- Carries one corner of a moving machine table on a 10 mm round rod.
- Holds one bought ball bush, 10 x 19 x 29 mm, which must not work loose.
- Rod axis: 23 mm below the table's flat underside, square to the table's slots.
- The slot for this part lies 45 mm from the table's middle and takes M5 slide-in nuts. The screws have 10 mm washers.
- The rod's supports stand 296 mm apart, face to face, and the table must travel 180 mm between them. There are sliders at both ends of the table.
- Table and work weigh 3.3 kg; the cutter adds 20 N.
- At the end of travel the slider's outer face is the stop, and may take 135 N.
- Fine dust, room temperature. 20,000 a year.

Travel sets the position. (296 - 180)/2 = 58 mm from the table's middle to the slider's outer face, so it may reach only 13 mm beyond the slot. The body is 30 mm long to cover the bush, which puts the screw holes 2 mm off its centre.

It is moulded in ABS: a 4 mm foot, 50 mm wide, with a barrel of 12.5 mm radius below it. The bush seat is bored to 18.92 mm afterwards, for a press fit that moulding alone wouldn't hold, and a 1 mm shoulder stops the bush. That leaves 3 mm of wall. A pocket between foot and barrel keeps the section thin, with a 2.5 mm wall at one end.

The screws are 39 mm apart, so their washers clear the barrel. A 135 N stop, 23 mm below the table, tips the foot about its far edge, 17 mm from the screws. They share 183 N, far below their clamping force.

The model, in FreeCAD:

```python
"""Slider, drawn upside down: z = 0 is the face that meets the table's underside, and +Z points down to the rod. +Y is the outer end, which is the stop."""

import math
import FreeCAD as App
import Part
from FreeCAD import Vector

PROFILE = 20
FRAME_D = 330
END_Y = (FRAME_D - PROFILE) / 2
M5_CLEAR = 5.5
DRAFT = 0.5
LEAD_IN = 0.5
BUSH_D = 19
BUSH_L = 29
PRESS = 0.08
SUPPORT_T = 14
WALL = 2.5
TABLE_PITCH = 45
Y_TRAVEL = 180
SLIDER_H, SLIDER_L, SLIDER_W, SLIDER_FOOT, SLIDER_HOLES, SLIDER_R = 23, 30, 50, 4, 39, 12.5  # under the table
Y_ROD_FREE = END_Y - SUPPORT_T / 2
SLIDER_SHIFT = TABLE_PITCH + SLIDER_L / 2 - (Y_ROD_FREE - Y_TRAVEL / 2)  # screws stand off centre for the full travel
SIDES = (-1, 1)


def lean(depth, angle=DRAFT):
    return depth * math.tan(math.radians(angle))


def outline(points):
    """A closed polygon."""
    return Part.Face(Part.makePolygon([*points, points[0]]))


def mirrored(half):
    """The points of a right half, followed by their mirror image."""
    return [*half, *((-x, y) for x, y in reversed(half) if x)]


def pedestal(foot_l, foot_t, height, radius, length):
    """A foot that carries a round barrel."""
    view = mirrored([
        (foot_l / 2, 0),
        (foot_l / 2 - lean(foot_t, 1), foot_t),
        (radius + lean(height - foot_t), foot_t),
        (radius - lean(radius), height + radius),
    ])
    body = outline([Vector(x, -length / 2, z) for x, z in view]).extrude(Vector(0, length, 0))

    def long_edges(z):
        return [e for e in body.Edges if abs(e.Length - length) < 0.01 and abs(e.CenterOfMass.z - z) < 0.01]

    body = body.makeFillet(radius - 0.3, long_edges(height + radius))
    return body.makeFillet(0.6, long_edges(foot_t))


def under_barrel(y, half, floor, height, radius, inset=0):
    """The room between a foot and its barrel."""
    top = height - math.sqrt(radius**2 - (half - 1.8) ** 2)
    r = 0.8
    side = half - r
    low, high = floor + r, top - r
    inner = math.sqrt((radius + r) ** 2 - (height - high) ** 2)
    turn = math.degrees(math.atan2(height - high, -inner))
    # centre and angles of each rounded corner
    corners = [
        (side, low, -90, 0),
        (side, high, 0, 90),
        (inner, high, 90, turn),
        (-inner, high, 180 - turn, 90),
        (-side, high, 90, 180),
        (-side, low, 180, 270),
    ]
    arcs = []
    for x, z, start, end in corners:
        angles = [math.radians(a) for a in (start, (start + end) / 2, end)]
        arcs.append([Vector(x + (r - inset) * math.cos(a), y, z + (r - inset) * math.sin(a)) for a in angles])
    edges = []
    for i, arc in enumerate(arcs):
        following = arcs[(i + 1) % len(arcs)][0]
        edges.append(Part.Arc(*arc).toShape())
        if i == 2:
            edges.append(Part.Arc(arc[-1], Vector(0, y, height - radius - inset), following).toShape())
        else:
            edges.append(Part.LineSegment(arc[-1], following).toShape())
    return Part.Wire(edges)


def core_pocket(length, depth, *room):
    """A drafted pocket from the +Y end."""
    return Part.makeLoft([
        under_barrel(length / 2, *room),
        under_barrel(length / 2 - depth, *room, inset=lean(depth)),
    ], True, True)


def seat(d, depth, through_d, length, height):
    """A bore that starts at the +Y end with a lead-in, and goes on through at a smaller diameter."""
    half = [
        (0, 0),
        (d / 2 + LEAD_IN, 0),
        (d / 2, LEAD_IN),
        (d / 2, depth),
        (through_d / 2, depth),
        (through_d / 2, length),
        (0, length),
    ]
    section = outline([Vector(x, length / 2 - y, height) for x, y in half])
    return section.revolve(Vector(0, 0, height), Vector(0, 1, 0), 360)


def foot_holes(places, thickness):
    """Cored holes for M5 screws, wider toward the heads."""
    return [
        Part.makeCone(M5_CLEAR / 2, M5_CLEAR / 2 + lean(thickness, 1), thickness, Vector(x, y, 0))
        for x, y in places
    ]


part = pedestal(SLIDER_W, SLIDER_FOOT, SLIDER_H, SLIDER_R, SLIDER_L)
part = part.cut(core_pocket(SLIDER_L, SLIDER_L - WALL, SLIDER_R - WALL, SLIDER_FOOT, SLIDER_H, SLIDER_R))
part = part.cut(seat(BUSH_D - PRESS, BUSH_L, BUSH_D - 3, SLIDER_L, SLIDER_H))
for hole in foot_holes([(s * SLIDER_HOLES / 2, SLIDER_SHIFT) for s in SIDES], SLIDER_FOOT):
    part = part.cut(hole)

result = part
Part.show(result)
```
